- Holds the lower end of a rubber bellows still while a robot's tool flange spins inside it at up to 600 rpm.
- Datum: the lower face of its bearing, 40 x 62 x 12; the part sits on the fixed outer ring. That ring's face reaches in to Ø55.4, where its fixed seal begins; all within Ø47 turns.
- The bellows has an inner groove of Ø116, 3 mm high, from the datum upward; its lips reach in to Ø112.
- Above the groove the rubber, Ø135 outside and 1.5 mm thick, must be free to be pushed inward if the arm's own link strikes it.
- The spinning flange, Ø96, is 1.5 mm below the datum.
- Loads: the bellows' light pull and the bearing's drag.
- Dry and clean. 400 a year.

The ring needs a stiff edge for the rubber and a seat for the bearing, and as little as possible between them. I turn it from 6061-T6 tube and leave it bare.

The rim is Ø116 and 3 mm thick, and fills the bellows' groove; the rubber's lips hold it over 2 mm. Above the rim only a hub of Ø76 remains, so struck rubber can fold in by 28 mm before it meets metal.

The bearing's seat is Ø62.04 x 12 mm, a slip fit for retaining compound, because a press fit would pinch so light a bearing for no gain. Over it a 2 mm lip reaches in to Ø56. It stops the outer ring and stays clear of all that turns. The underside is flat and keeps the full 1.5 mm above the flange.

The part in CadQuery (millimetres):

```python
"""Cuff ring."""

import cadquery as cq

LEAD = 0.5  # lead-in chamfer of seats, spigots and shaft ends
SLIP = 0.04

CUFF_BEARING_OUTSIDE, CUFF_BEARING_WIDTH = 62, 12
CUFF_RING_D, CUFF_RIM_T, CUFF_HUB_D = 116, 3, 76  # above the ring's rim the bellows' end is only rubber, and gives way if the arm's link strikes it

CUFF_RING_R, CUFF_RING_H = CUFF_RING_D / 2, CUFF_BEARING_WIDTH + 2
CUFF_RING = [
    ((CUFF_BEARING_OUTSIDE + SLIP) / 2, 0), (CUFF_RING_R, 0), (CUFF_RING_R, CUFF_RIM_T), (CUFF_HUB_D / 2, CUFF_RIM_T), (CUFF_HUB_D / 2, CUFF_RING_H),
    (28, CUFF_RING_H), (28, CUFF_BEARING_WIDTH), ((CUFF_BEARING_OUTSIDE + SLIP) / 2, CUFF_BEARING_WIDTH)]

# both end faces, the rim and the bearing's lip
outside_corners = (
    cq.selectors.StringSyntaxSelector("<Z or >Z")
    + cq.selectors.RadiusNthSelector(0)
    + cq.selectors.RadiusNthSelector(-1)
)

result = (
    cq.Workplane("XZ")
    .polyline(CUFF_RING)
    .close()
    .revolve(360, (0, 0), (0, 1))
    .edges(outside_corners)
    .chamfer(LEAD)
)
```
